A drone's plastic propeller is clamped on an M4 stud by a lock nut 7 mm across flats and 5 mm high, and this piece goes between nut and propeller. The propeller's hub is 12.5 mm across and 6.5 mm high with a 4.1 mm bore; the stud stands 16.5 mm above the face that the hub rests on. Friction alone must carry 0.13 N m at up to 7,200 rpm, and the nut also holds 8 N of lift. It is used outdoors and comes off whenever a propeller is changed. Yearly need: 1,800.

The nut alone would press on about 25 mm² of plastic. This washer is 13 mm across, slightly more than the hub, and spreads the clamp force over about four times that area, so the nut can be tightened enough for friction to drive the propeller without sinking in.

It spins at 7,200 rpm, so it is turned from aluminium bar, with the 4.2 mm bore and rim cut in one chucking to run true. Anodising protects it outdoors.

It is 2 mm high. With the hub and nut that makes 13.5 mm, and 3 mm of stud still shows above the nut. The rim is 1 mm high, and above it the washer tapers to a 9 mm top face, just wider than the nut's 8.1 mm corners.

CAD program (FreeCAD, mm):

```python
"""Prop washer."""

import FreeCAD as App
import Part
from FreeCAD import Vector

WASHER_D, WASHER_H, WASHER_BORE, WASHER_TOP, WASHER_RIM = 13, 2, 4.2, 9, 1


def turned(*points):
    """A body of revolution about z through (radius, z) points."""
    corners = [Vector(r, 0, z) for r, z in points]
    profile = Part.Face(Part.makePolygon(corners + corners[:1]))
    return profile.revolve(Vector(0, 0, 0), Vector(0, 0, 1), 360)


result = turned((WASHER_BORE / 2, 0), (WASHER_D / 2, 0), (WASHER_D / 2, WASHER_RIM), (WASHER_TOP / 2, WASHER_H), (WASHER_BORE / 2, WASHER_H))
Part.show(result)
```
